Four 5 mm cables, in a bundle 14 mm across, run through the middle of a robot's roll drive. The drive's hollow shaft spins round them at up to 2,800 rpm, and they must never touch it. We need a sleeve that turns slowly with the forearm. Measure from the sleeve's forearm end. It is held in a 26 mm bore from 0 to 14 mm. The fast shaft, 29 mm inside, lies at 55 to 114 mm, and its gear, 27.5 mm inside, at 111 to 128 mm. A lip seal for a 26 mm shaft runs on the sleeve at 139 to 143 mm and keeps the grease in. The cables are gripped at the forearm end by a rubber clamp for a 21 mm bore, and twist inside the sleeve. 120 a year.

The room between cables and gear decides the diameters. Outside, 26.06 mm is tight in its 26 mm bore by 0.06 mm, suits the seal, and leaves 0.7 mm to the gear and 1.5 mm to the shaft. Inside, 21 mm takes the clamp and gives the bundle 7 mm of play to twist in. The wall is then 2.5 mm.

The sleeve is 153 mm long, so it reaches 10 mm past the seal and hands the cables over beyond the greased space. The bore widens at both ends, where the cables bend over the edge: to 23 mm at the forearm end, to 22 mm at the other.

The seal is pushed on over the end away from the forearm. With only a 0.5 mm chamfer that end would still be 25.06 mm across. The free lip of a 26 mm seal is about as small, so it could catch there and be cut. That end therefore has a smooth outside taper, 3 mm long, down to 23.5 mm, and rounded where it meets the seal's track. Its bore widens to only 22 mm, which leaves a rim of 0.75 mm; 23 mm would leave 0.25 mm.

It is turned from 6061 tube, the whole length in one set-up, so that the seal's track is true to the held end. The aluminium is left bare, since the sleeve turns at no more than 56 rpm; its wear under the lip is to be tested.

The part in build123d (millimetres):

```python
"""Guard tube. Keeps the wrist's cables off the fast hollow shaft of the J4 reducer, the roll drive.

z = 0 is the end by the lip seal; the forearm end, from which the brief measures, is z = 153.
"""

from build123d import *

SPINDLE_END = 282
TUBE_D, TUBE_BORE, TUBE_START = 26, 21, 133                                         # cable guard through J4
SEAL_TAPER = (23.5, 3)                                                              # leads the lip seal on: diameter at the end, length


def place(way, level, point=(0, 0)):
    k = "XYZ".index(way[-1])
    return Vector(*point[:k], level, *point[k:])


def outline(points, radius=0):
    """A polygon with rounded corners: one radius for all, or a third number at a point."""
    with BuildSketch() as sketch:
        corners = [p[:2] for p in points]
        clockwise = sum(a[0] * b[1] - a[1] * b[0] for a, b in zip(corners, corners[1:] + corners[:1])) < 0
        Polygon(*(corners[::-1] if clockwise else corners), align=None)
        for p in points:
            if r := (p[2] if len(p) > 2 else radius):
                fillet(sketch.vertices().sort_by_distance((*p[:2], 0))[0], r)
    return sketch.sketch


def turned(axis, rows, centre=(0, 0), mode=Mode.ADD):
    """Revolves an outline of (diameter, level) or (diameter, level, corner radius)."""
    origin, along, out = place(axis, 0, centre), place(axis, 1), place(axis, 0, (1, 0))
    half = outline([(row[1], row[0] / 2, *row[2:]) for row in rows])
    revolve((Plane(origin, x_dir=along, z_dir=along.cross(out)) * half).faces(), Axis(origin, along), mode=mode)


length, d = SPINDLE_END + 4 - TUBE_START, TUBE_D + 0.06
with BuildPart() as part:
    turned("Z", [(TUBE_BORE + 1, 0), (SEAL_TAPER[0], 0), (d, SEAL_TAPER[1], 1), (d, length - 0.5), (d - 1, length), (TUBE_BORE + 2, length), (TUBE_BORE, length - 1), (TUBE_BORE, 1)])

result = part.part
```
